The front cover of a spraying drone stands on a flat aluminium deck and protects the flight electronics. This seal closes the joint between them.

- Cover's lower edge, from the aircraft's centre line: corners at (±176, 209), (±176, 342) and (±138, 370) mm, rounded to 10, 24 and 40 mm. The cover is moulded plastic, and its wall is 2.4 mm thick, inward from this line.
- Gap between deck and edge with the cover screwed down: 2 mm.
- Four screws hold the cover, all well inside the edge, so closing force is small.
- The cover comes off for service, and the seal must stay in place on the deck.
- Dust, spray and daily hosing from all sides.
- 1,000 a year.

Four screws can't press a long, thin plastic edge down hard, so the seal must be soft. Foam 3 mm thick is squeezed to 2 mm, a third of its height, which also absorbs unevenness in the moulded edge. It must be a closed-cell foam, such as soft EPDM: open-cell foam squeezed by only a third soaks up water and lets it through to the electronics.

The ring follows the cover's edge. It is 5.5 mm wide: 1 mm stands outside the line and 4.5 mm inside. The 2.4 mm wall therefore presses on foam over its full thickness even if the cover sits 1 mm off to either side.

It is cut in one piece on a steel-rule die. Strips would be cheaper in material, but would leave joints at which water gets in, and somebody would have to fit them by hand. A steel rule is a cheap tool, which suits 1,000 a year.

Adhesive holds it to the deck, so that it stays put when the cover is lifted.

The part in build123d (millimetres):

```python
"""Front gasket."""

from build123d import *

GASKET_T = 3
FRONT_PLAN = [(176, 209, 10), (176, 342, 24), (138, 370, 40)]
ADD = Mode.ADD
CUT = Mode.SUBTRACT


def both_sides(half):
    return [*half, *((-p[0], *p[1:]) for p in reversed(half))]


def outline(points, inset=0):
    """A polygon of (x, y) or (x, y, corner radius)."""
    with BuildSketch() as s:
        turn = sum(a[0] * b[1] - a[1] * b[0] for a, b in zip(points, [*points[1:], points[0]]))
        Polygon(*[p[:2] for p in points][::1 if turn > 0 else -1], align=None)
        for x, y, r in (p for p in points if len(p) == 3):
            fillet(s.vertices().sort_by_distance((x, y, 0))[0], r)
    return Face(s.face().outer_wire().offset_2d(-inset)) if inset else s.face()


def pad(sketch, start, end, draft=0, mode=ADD, on=Plane.XY):
    """Extrudes a sketch (or several) from one height over the plane to another; draft narrows it on the way."""
    solids = []
    for face in sketch if isinstance(sketch, list) else [sketch]:
        solid = Solid.extrude(Pos(0, 0, start) * face, (0, 0, end - start))
        if draft:
            sides = [f for f in solid.faces() if abs(f.normal_at().Z) < 0.5]
            solid = solid.draft(sides, Plane((0, 0, start), z_dir=(0, 0, end - start)), draft)
        solids.append(solid.moved(on.location))
    add(solids, mode=mode)


plan = FRONT_PLAN

with BuildPart() as p:
    pad(outline(both_sides(plan), -1), 0, GASKET_T)
    pad(outline(both_sides(plan), 4.5), 0, GASKET_T, mode=CUT)

result = p.part
```
